Three of these hold a resolver's stator in a motor's rear shield. With the screws slack, the resolver must turn for phasing; tightened, it must stay put through vibration at about 115 °C.

Take the shield's floor, on the shaft axis, as datum. The resolver's rim rests on that floor; it is 40 across and 2 thick. The shield has M3 threads at radius 23.5, every 120°, for screws 10 mm long and at least 5 mm of engagement. The room around is 80 across, and a cover leaves about 13 mm above the floor at the screws, heads included.

Fitters put them in by feel, so they should not need lining up. At three a motor we use 1,200 a year.

A round clamp works in any position, so there is nothing to line up, and it can be turned complete from bar. Free-cutting 303 stainless suits that and needs no plating.

The head is 10 across and 2.5 thick. From the screw at radius 23.5 it reaches in to 18.5 and laps the rim by 1.5. Under it a foot, 6 across, stands beside the rim with 0.5 to spare, so the resolver can turn.

The foot is 1.8 high against the rim's 2. The head therefore meets the rim first, and tightening tips the clamp slightly until the foot's far edge lands. The rim then takes a little under half of the screw's pull. The 3.4 hole allows that tilt.

With a 10 mm screw, 5.5 mm is left for the thread.

CAD program (CadQuery, mm):

```python
"""Resolver clamp. The foot stops just short of the shield, so that the head bears on the resolver's rim.

The origin is on the screw's axis, at the head's underside: 2 above the shield's floor and 23.5 from the shaft axis. z points away from the floor.
"""

import cadquery as cq

CLEAR = {3: 3.4, 4: 4.5, 5: 5.5}
CLAMP_D, CLAMP_T, CLAMP_FOOT_D, CLAMP_FOOT_H = 10, 2.5, 6, 1.8

foot = cq.Workplane("XY").circle(CLAMP_FOOT_D / 2).extrude(-CLAMP_FOOT_H)

result = (
    cq.Workplane("XY")
    .circle(CLAMP_D / 2)
    .extrude(CLAMP_T)
    .union(foot)
    .faces(">Z")
    .workplane()
    .hole(CLEAR[3])
)
```
